This piece joins the two lenses of a pair of rimless eyeglasses and carries the nose supports. Datum: the middle of the glasses, level with the lens holes, on the lens front; x sideways, y back.

- Lenses: 2.5 mm thick, inner edges at x = 8.5, holes at x = 13.5. A notch 1.2 wide runs from each edge to x = 10.4.
- Behind each hole lies a nylon washer, 5 across and 0.3 thick.
- A stud comes through from the front. From y = 2.4 to 3.7 its shank is a hexagon, 1.4 across flats; the piece must stop it turning but let it slide. The nut seats at y = 4.6.
- Two 1.1 wire arms are brazed in from behind at x = 7.1, ending at y = 3.2.
- Loads: 164 N mm of bending from the temples; 109 N mm turning a lens about its stud.
- Worn on skin, gold in colour. 100,000 a year.

The bending decides the metal. Tabs 1.8 thick fill the room between washer and nut, and each ends in an eye 3.1 across with a hexagonal hole of 1.5. Beside the hole 1.5 x 1.8 is left at the narrowest place, so 164 N mm gives about 200 MPa. Sintered 316L would yield; stainless 420 holds to about 345 even when annealed. It is gold plated and lacquered against sweat.

A single stud would let the lens swing, so a lug 1.08 wide runs forward through each notch to 0.3 behind the lens front. It stops 0.2 short of the notch's end, and its tip is chamfered to find the way in.

The bar between the lenses is 2.4 high and 2.8 thick, bows forward by 1, and clears each lens edge by 0.3. Metal injection moulding forms eyes, lugs and blind 1.2 arm sockets in one shot. The front edges are rounded to a radius of 1.1, and the back ones stay square for the parting line.

The model, in FreeCAD:

```python
"""Bridge. A bowed bar between the lenses, with an eyed tab behind each."""

import math

import FreeCAD as App
import Part
from FreeCAD import Vector

LENS_T = 2.5
NOSE_X = 13.5
NOTCH_X, NOTCH_W = 10.4, 1.2  # takes the bridge's lug
HEX_AF = 1.4
EYE_D, EYE_T = 3.1, 1.8
HEX_EYE = HEX_AF + 0.1  # a nose stud can't turn in the bridge, but slides, so that its nut clamps the lens
WASHER_T = 0.3
BAR_HALF, BAR_H, BAR_T, BAR_BOW = 8.2, 2.4, 2.8, 1
LUG_W = NOTCH_W - 0.12  # a close slip fit in the notch once both are coated
LUG_L, LUG_FRONT, LUG_END_GAP, LUG_LEAD = 2.4, 0.3, 0.2, 0.2
BRIDGE_BACK = LENS_T + WASHER_T + EYE_T
ARM_X = 7.1
SOCKET_D, SOCKET_DEPTH = 1.2, 1.4  # blind, in the bridge's back: the brazed end of each arm stands on a floor

front = BRIDGE_BACK - BAR_T
z = -BAR_H / 2
a = Vector(-BAR_HALF, front, z)
b = Vector(BAR_HALF, front, z)
c = Vector(BAR_HALF, BRIDGE_BACK, z)
d = Vector(-BAR_HALF, BRIDGE_BACK, z)
outline = Part.Wire([
    Part.Arc(a, Vector(0, front - BAR_BOW, z), b).toShape(),
    Part.LineSegment(b, c).toShape(),
    Part.Arc(c, Vector(0, BRIDGE_BACK - BAR_BOW, z), d).toShape(),
    Part.LineSegment(d, a).toShape(),
])
bar = Part.Face(outline).extrude(Vector(0, 0, BAR_H))
bow_edges = [e for e in bar.Edges if e.CenterOfMass.y < front - BAR_BOW / 2]
bar = bar.makeFillet(BAR_H / 2 - 0.1, bow_edges)

forward = Vector(0, -1, 0)

# tabs and eyes, behind the lenses
tabs = [
    Part.makeBox(NOSE_X - BAR_HALF, EYE_T, BAR_H, Vector(x, BRIDGE_BACK - EYE_T, -BAR_H / 2))
    for x in (-NOSE_X, BAR_HALF)
]
eyes = [
    Part.makeCylinder(EYE_D / 2, EYE_T, Vector(x, BRIDGE_BACK, 0), forward)
    for x in (-NOSE_X, NOSE_X)
]
hexes = []
hex_r = HEX_EYE / 2 / math.cos(math.pi / 6)
for x in (-NOSE_X, NOSE_X):
    corners = [
        Vector(x + hex_r * math.cos(i * math.pi / 3), BRIDGE_BACK, hex_r * math.sin(i * math.pi / 3))
        for i in range(6)
    ]
    hexagon = Part.Face(Part.makePolygon(corners + corners[:1]))
    hexes.append(hexagon.extrude(forward * EYE_T))

# lugs, which keep the lenses from turning
lugs = []
lug_end = NOTCH_X - LUG_END_GAP
for x in (-lug_end, lug_end - LUG_L):
    lug = Part.makeBox(LUG_L, BRIDGE_BACK - LUG_FRONT, LUG_W, Vector(x, LUG_FRONT, -LUG_W / 2))
    long_edges = [e for e in lug.Edges if abs(e.tangentAt(e.FirstParameter).y) > 0.9]
    lug = lug.makeFillet(LUG_W / 3, long_edges)
    front_edges = [e for e in lug.Edges if e.CenterOfMass.y < LUG_FRONT + 0.01]
    lugs.append(lug.makeChamfer(LUG_LEAD, front_edges))

sockets = [
    Part.makeCylinder(SOCKET_D / 2, SOCKET_DEPTH, Vector(x, BRIDGE_BACK, 0), forward)
    for x in (-ARM_X, ARM_X)
]

result = bar.multiFuse(tabs + eyes + lugs).cut(hexes + sockets).removeSplitter()
Part.show(result)
```
